A robot's shoulder gear is driven by a toothed belt, HTD 5M and 9 mm wide, from a 44-tooth motor pulley with flanges on both sides, and this wheel passes the drive 1:1 to the gear's hollow input at up to 4,800 rpm and 6 N m. Taking the input's end face as zero, the input is 54 mm across outside and 36 inside, with six M4 threads on a 45 mm circle; the belt's middle runs at height 9.5, a cable tube 33 mm across passes through the centre, and a fixed bracket crosses at height 25.5. It runs dry indoors, the belt must come off upward for service, and 150 are needed a year.

A 1:1 drive means 44 teeth. I turn the wheel from 6061, mill the grooves and anodise it against belt wear; steel would add inertia at 4,800 rpm for no gain.

The toothed face is 11 mm wide, 2 more than the belt, from height 4 to 15. Only the lower side has a flange, 73 mm across and 1.5 thick. The motor pulley guides the belt both ways, and the open top lets it slip off.

A skirt reaches 3 mm down over the 54 mm input and centres the wheel, with a 4 mm wall. The 36 mm bore continues the input's own and leaves 1.5 mm round the tube. Six M4 screws pass straight through. At 3 kN each they hold 6 × 3,000 × 0.15 × 0.0225 = 61 N m by friction, ten times the load, so no key is needed. Their heads end at height 19, well under the bracket.

The model, in FreeCAD:

```python
"""Shoulder wheel."""

import math
import FreeCAD as App
import Part
from FreeCAD import Vector

LEAD_IN = 0.5
CLEARANCE = {3: 3.4, 4: 4.5, 5: 5.5, 12: 13.5}


def circle(d, count, start=0, x=0):
    angles = [math.radians(start + 360 * k / count) for k in range(count)]
    return [(x + d / 2 * math.cos(a), d / 2 * math.sin(a)) for a in angles]


BELT_PITCH = 5
BELT_LAND = 0.57
GROOVE = dict(depth=2.16, radius=1.55, flare=7, tip=0.48)  # the pulley groove of JB/T 7512.2: round bottom, flared flanks, tip radii
NARROW = 9
FACE_PLAY = 2
RIM_T = 1.5
RIM_OVER = 2
SHOULDER_BELT = dict(driver=44, driven=44, teeth=82, width=NARROW)


def pitch_radius(teeth):
    return teeth * BELT_PITCH / (2 * math.pi)


def tip_diameter(teeth):
    return round(2 * (pitch_radius(teeth) - BELT_LAND), 2)


def rim_diameter(teeth):
    """The flange under a made wheel's teeth, which carries the belt's edge."""
    return round(tip_diameter(teeth) + 2 * RIM_OVER)


def half_groove(teeth):
    """One side of a groove that lies on +x: the flank's two ends, the centre of the tip radius, and that radius's end on the tip circle."""
    tip, flare = tip_diameter(teeth) / 2, math.radians(GROOVE["flare"])
    along = Vector(math.cos(flare), math.sin(flare), 0)
    across = Vector(-math.sin(flare), math.cos(flare), 0)
    centre = Vector(tip - GROOVE["depth"] + GROOVE["radius"], 0, 0)
    start = centre + across * (GROOVE["radius"] + GROOVE["tip"])
    corner = start + along * (math.sqrt((tip - GROOVE["tip"]) ** 2 - start.dot(across) ** 2) - start.dot(along))
    low = centre + across * GROOVE["radius"]
    high = corner - across * GROOVE["tip"]
    land = corner * (tip / corner.Length)
    return low, high, corner, land


def belt_run(belt):
    """Distance between the axes, and the angle at which the runs spread."""
    r1, r2, span = pitch_radius(belt["driver"]), pitch_radius(belt["driven"]), 100
    for _ in range(30):
        spread = math.asin((r2 - r1) / span)
        span = (belt["teeth"] * BELT_PITCH - math.pi * (r1 + r2) - 2 * spread * (r2 - r1)) / (2 * math.cos(spread))
    return round(span, 2), spread


def mesh_angles(belt):
    """Where a groove of the driver and of the driven wheel stands, from the line between them."""
    span, spread = belt_run(belt)
    return 90 + math.degrees(spread), 90 + math.degrees(spread + span * math.cos(spread) / pitch_radius(belt["driven"]))


BIG_REDUCER = dict(bore=36, nose=54, nose_pcd=45, nose_screw=4)  # size 32
NOSE_SCREWS = 6


def tooth_plan(teeth, phase):
    """The outline of an HTD 5M wheel with a groove at the angle phase."""
    low, high, corner, land = half_groove(teeth)
    tip, step = tip_diameter(teeth) / 2, 360 / teeth

    def other(p):
        return Vector(p.x, -p.y, 0)

    bend = corner + ((high + land) * 0.5 - corner).normalize() * GROOVE["tip"]
    half_step = math.radians(step / 2)
    middle = Vector(tip * math.cos(half_step), tip * math.sin(half_step), 0)
    next_land = App.Rotation(Vector(0, 0, 1), step).multVec(other(land))
    pitch = [
        Part.Arc(other(land), other(bend), other(high)).toShape(),
        Part.LineSegment(other(high), other(low)).toShape(),
        Part.Arc(other(low), Vector(tip - GROOVE["depth"], 0, 0), low).toShape(),
        Part.LineSegment(low, high).toShape(),
        Part.Arc(high, bend, land).toShape(),
        Part.Arc(land, middle, next_land).toShape(),
    ]
    edges = [edge.rotated(Vector(0, 0, 0), Vector(0, 0, 1), phase + k * step) for k in range(teeth) for edge in pitch]
    return Part.Face(Part.Wire(edges))


# A toothed wheel that sits over the reducer's input nose.
teeth = SHOULDER_BELT["driven"]
low, socket = 4, 3
top = low + SHOULDER_BELT["width"] + FACE_PLAY
phase = mesh_angles(SHOULDER_BELT)[1]
bore = BIG_REDUCER["bore"] / 2
nose = BIG_REDUCER["nose"] / 2
hub = nose + 4
rim = rim_diameter(teeth) / 2

profile = [
    (bore, 0),
    (nose, 0),
    (nose, -socket + LEAD_IN),
    (nose + LEAD_IN, -socket),
    (hub - LEAD_IN, -socket),
    (hub, -socket + LEAD_IN),
    (hub, low - RIM_T),
    (rim, low - RIM_T),
    (rim, top),
    (bore + LEAD_IN, top),
    (bore, top - LEAD_IN),
]
section = Part.Face(Part.makePolygon([Vector(x, 0, z) for x, z in profile + profile[:1]]))
piece = section.revolve(Vector(0, 0, 0), Vector(0, 0, 1), 360)

toothed = tooth_plan(teeth, phase).translated(Vector(0, 0, low)).extrude(Vector(0, 0, top - low))
grooves = Part.makeCylinder(rim + 1, top - low, Vector(0, 0, low)).cut(toothed)
piece = piece.cut(grooves)

screw_radius = CLEARANCE[BIG_REDUCER["nose_screw"]] / 2
holes = [Part.makeCylinder(screw_radius, top, Vector(x, y, 0)) for x, y in circle(BIG_REDUCER["nose_pcd"], NOSE_SCREWS)]
piece = piece.cut(Part.makeCompound(holes))

result = piece
Part.show(result)
```
